In the latch of an optical module, a swinging handle has to draw a thin plate forward. This pin sits in the handle's leg and does the pushing, one on each side, so 200,000 a year.

Measured inward from the leg's inner face, in mm:
- the plate lies from 0.1 to 0.4, with a window in it;
- a fixed casting begins at 0.75 and must not be rubbed.

The leg is 0.5 thick with a Ø1.0 hole. Outside it, 0.8 is free. The window's working edge is placed for contact 0.65 from the pin's axis, and at rest the window leaves a radius of 0.75 round that axis. The highest push is 38 N. The pin must never loosen, and it is fitted before the handle goes on the module.

The pin must be permanent and there's access to both sides of the leg, so I make it a shoulder rivet, cold headed from 304 stainless wire. It goes in from inside, and its tail is spun down outside into a head 1.8 mm across and 0.4 mm thick.

The stud is 1.3 mm in diameter, as the window's edge asks, and 0.6 mm long. It passes right through the plate and stops 0.15 mm short of the casting. Its shoulder is larger than the 1.0 mm hole, so it bears on the leg's inner face and the riveting clamps the leg between shoulder and head.

The push acts in the middle of the plate, 0.25 mm from the leg: 38 x 0.25 = 9.5 Nmm. On the 1.0 mm neck that is about 97 MPa in bending, with 48 MPa of shear. The stud's tip is chamfered 0.1 mm, which helps it into the window when the handle springs on.

The part in FreeCAD (millimetres):

```python
"""Drive pin. Its stud runs in the plate's window; the head is spun down on the handle's leg (the bail).

z = 0 is the leg's outer face and z points outward, so the leg's inner face is at z = -0.5.
"""

import FreeCAD as App
import Part
from FreeCAD import Vector

EDGE_R = 0.2
BAIL_T = 0.5
PIN_HEAD, PIN_HEAD_H, PIN_TIP = 1.8, 0.4, 0.1
STUD_D, STUD_L, RIVET_D = 1.3, 0.6, 1  # the stud's diameter and length, the neck's diameter
STUD_END = -BAIL_T - STUD_L
DRIVE_SHANK = [(0, STUD_END), (STUD_D / 2 - PIN_TIP, STUD_END), (STUD_D / 2, STUD_END + PIN_TIP),
               (STUD_D / 2, -BAIL_T), (RIVET_D / 2, -BAIL_T), (RIVET_D / 2, 0)]

profile = DRIVE_SHANK + [(PIN_HEAD / 2, 0), (PIN_HEAD / 2, PIN_HEAD_H), (0, PIN_HEAD_H)]
points = [Vector(x, 0, z) for x, z in profile]
face = Part.Face(Part.makePolygon(points + [points[0]]))
pin = face.revolve(Vector(0, 0, 0), Vector(0, 0, 1), 360)
top_edges = [e for e in pin.Edges if e.CenterOfMass.z > PIN_HEAD_H - 1e-4]
pin = pin.makeFillet(EDGE_R, top_edges)

result = pin
Part.show(result)
```
